Once a fitter has found the right depth for a 4 mm round magnetic switch in a gripper's body, a replacement switch should come to rest at the same place. This piece marks that place: it sits in the switch's own slot, a 4.2 mm round channel with a 3.3 mm wide mouth along its outer side, open at the lower end, and the body's surface lies 3 to 8 mm out from the channel's axis, depending on height. It must be set anywhere along the slot, locked with a small key through the mouth, and then stand a push by hand. Conditions are dry and indoors; two a gripper make 3,000 a year.

A small round plug does this job, parted from 4 mm bright bar of free-cutting steel, cross-drilled, tapped and blackened. The bar's own surface is the finished diameter, so only the ends are turned.

- At 4.0 mm it slides along the 4.2 mm channel but can't leave by the 3.3 mm mouth.
- An M2.5 thread runs straight across its middle, facing the mouth. A set screw in it bears on the channel's floor and lifts the plug against the two lips, which locks it at any height with no hole in the body.
- M2.5 leaves 0.75 mm of steel on each side of the thread and still passes the mouth.
- The length of 5 mm leaves 1.25 mm above and below the thread, and gives the switch a flat end to rest on.
- Chamfers of 0.3 mm at both ends help it into the slot.

The model, in CadQuery:

```python
"""Switch stop."""

import cadquery as cq

EDGE = 0.3  # broken edges and small lead-ins
STOP_D = 4.0
STOP_L = 5.0
STOP_SCREW = (2.5, 3, 1.3)

stop = (
    cq.Workplane("XY")
    .cylinder(STOP_L, STOP_D / 2)
    .edges("%CIRCLE")
    .chamfer(EDGE)
    .cut(cq.Workplane("YZ").circle(STOP_SCREW[0] / 2).extrude(STOP_D, both=True))
)

result = stop
```
